Each of a servo motor's twelve stator teeth needs a coil of 46 turns, four in series for a phase, that carries 2.7 A continuously and 8.1 A for moments, potted in resin at about 120 °C. The tooth with its film is 5.1 mm wide and 44 mm long, with insulating saddles 0.9 mm high and rounded 0.8 mm on its ends; flanges 3.8 mm high leave room between 18.1 and 24.1 mm from the motor's axis, and the next tooth's space begins at the plane 15° to either side. On the coil's side of that plane lies a flap of the film, 0.2 mm thick, from the slot's outer end in to 18.6 mm. Both ends go to 0.6 mm pins at the rear, 25.3 mm from the axis and 3° and 8.6° to one side of the tooth's middle, on a deck 2.3 mm high that takes the outer flange's place on that side, the start through a 1 mm slot in the outer flange, 0.4 mm to the other side; 1.2 million coils are wound a year.

Copper loss sets the wire: as thick as the slot will take. Enamelled wire of 0.5 mm is wound straight onto the tooth at a pitch of 0.55 mm, so ten turns take 10 x 0.55 + 0.5 = 6 mm, all the room between the flanges.

Four layers hold 40 turns and reach 4.67 mm from the tooth's middle. At the slot's narrow end there is 18.1 x tan 15° = 4.85 mm, so a full fifth layer, at 5.21 mm, would meet the next coil. The last six turns therefore lie in the wide outer part, from 20.3 mm outward, where the film's flap leaves 20.3 x tan 15° - 0.2 / cos 15° = 5.23 mm. Over the saddles the coil stands 3.56 mm high, below the flanges; beside the pins' deck its top 1.26 mm stands free until it is potted.

A mean turn is about 108 mm, which makes 5 m and 0.44 ohm cold. At 120 °C and 2.7 A, each coil loses about 4.5 W.

The start lead runs down its slot, outside the winding. Both ends take one and a half turns round their pins, which hold them for soldering.

The model, in CadQuery:

```python
"""Coil."""

import math
import cadquery as cq

SHEET = 0.5
SHEETS = 88
STACK = SHEET * SHEETS
TOOTH_W = 4.7
SLOT_OUT = 24.3
LINER_T = 0.2
SADDLE_H = 0.9
SADDLE_R = 0.8
WIRE, TURN_PITCH, LAYER_PITCH = 0.5, 0.55, 0.54  # the pitches leave room for the enamel
LAYERS = (10, 10, 10, 10, 6)  # turns in each layer, wound inward and outward by turns
COIL_HALF = TOOTH_W / 2 + LINER_T
COIL_OUT = SLOT_OUT - LINER_T
DECK_H = 2.3
LEAD_SLOT_Y = 0.4
TERMINAL_R, TERMINAL_ANGLES = 25.3, (-3, -8.6)  # start and finish, from the tooth's middle
LEAD_R, TIE_OFF_R, TIE_OFF_TURNS = 0.6, 0.56, 1.5  # the leads' bends, and their turns round the terminals


def turned(point, angle):
    c, s = math.cos(math.radians(angle)), math.sin(math.radians(angle))
    return (point[0] * c - point[1] * s, point[0] * s + point[1] * c)


TERMINALS = [turned((TERMINAL_R, 0), angle) for angle in TERMINAL_ANGLES]
LEAD_H = DECK_H + LAYER_PITCH / 2  # where the leads leave the terminals, above the pack
LAST_LEG = (COIL_OUT - WIRE / 2 - LAYERS[-1] * TURN_PITCH, -COIL_HALF - WIRE / 2 - (len(LAYERS) - 1) * LAYER_PITCH)
FINISH_REACH = cq.Vector(*TERMINALS[1]) - cq.Vector(*LAST_LEG)
FINISH_SLANT = math.degrees(math.atan2(FINISH_REACH.y, FINISH_REACH.x) - math.asin(TIE_OFF_R / FINISH_REACH.Length))
COIL_START = cq.Plane(
    origin=(TERMINALS[0][0] - TIE_OFF_R, TERMINALS[0][1] + WIRE / 2, STACK / 2 + LEAD_H + TIE_OFF_TURNS * TURN_PITCH),
    xDir=(1, 0, 0),
    normal=(0, -1, 0),
)  # about the middle of the pack: z along the wire, x the way it bends


def winding():
    """The wire's way, as (straight run, turn about the wire, bend, radius, pitch).

    Each turn moves on in its two front bends; the wire climbs onto the next layer at the rear end.
    """
    radii = [SADDLE_R + WIRE / 2 + layer * LAYER_PITCH for layer, turns in enumerate(LAYERS) for _ in range(turns)]
    pitches = [2 * TURN_PITCH * (-1) ** layer for layer, turns in enumerate(LAYERS) for _ in range(turns)]
    (x, y), flat, rise = TERMINALS[0], COIL_HALF - SADDLE_R, SADDLE_H - SADDLE_R
    leg, tie_off = STACK + 2 * rise, 360 * TIE_OFF_TURNS
    start = [(WIRE / 2, 0, tie_off, TIE_OFF_R, -TURN_PITCH),  # round the terminal
             (LEAD_SLOT_Y - y - LEAD_R, -90, 90, LEAD_R, 0),  # down the slot
             (LEAD_H - SADDLE_H - WIRE / 2 - 2 * LEAD_R, 90, 90, LEAD_R, 0),  # along its floor
             (x + TIE_OFF_R - COIL_OUT + WIRE / 2 - 2 * LEAD_R, 90, 90, LEAD_R, 0),  # onto the saddle
             (flat - LEAD_SLOT_Y - LEAD_R, 90, 90, radii[0], 0)]
    turns = []
    for r, next_r, pitch in zip(radii, [*radii[1:], 0], pitches):
        turns += [(leg, 0, 90, r, pitch), (2 * flat, 0, 90, r, pitch), (leg, 0, 90, r, 0), (2 * flat + next_r - r, 0, 90, r, 0)]
    finish = [(leg + LEAD_H - rise - LEAD_R, FINISH_SLANT - 90, 90, LEAD_R, 0),  # past the top layer's corner
              (math.sqrt(FINISH_REACH.Length**2 - TIE_OFF_R**2) - LEAD_R, 90, tie_off, TIE_OFF_R, TURN_PITCH),
              (WIRE / 2, 0, 0, 0, 0)]
    return start + turns[:-2] + finish


def quarter_bend(radius, pitch):
    section = cq.Workplane("XY").circle(WIRE / 2)
    if not pitch:
        return section.revolve(90, (radius, 0), (radius, 1))
    axis = cq.Location(cq.Plane(origin=(radius, 0, 0), xDir=(-1, 0, 0), normal=(0, pitch, 0)))
    helix = cq.Wire.makeHelix(abs(pitch), abs(pitch) / 4, radius, lefthand=pitch < 0)
    return section.sweep(cq.Workplane(obj=helix.moved(axis)), isFrenet=True)


def skin_of(run, place):
    return [face.moved(place) for face in run.faces("not %PLANE").vals()]


start = place = cq.Location(COIL_START)
skin = []
for run, turn, bend, radius, pitch in winding():
    skin += skin_of(cq.Workplane("XY").circle(WIRE / 2).extrude(run), place)
    place = place * cq.Location((0, 0, run), (0, 0, 1), turn)
    for _ in range(round(bend / 90)):
        skin += skin_of(quarter_bend(radius, pitch), place)
        place = place * cq.Location((radius, pitch / 4, radius), (0, 1, 0), 90)

end_face = cq.Face.makeFromWires(cq.Wire.makeCircle(WIRE / 2, cq.Vector(0, 0, 0), cq.Vector(0, 0, 1)))
ends = [end_face.moved(end) for end in (start, place)]
coil = cq.Solid.makeSolid(cq.Shell.makeShell([*skin, *ends]))

result = cq.Workplane(obj=coil)
```
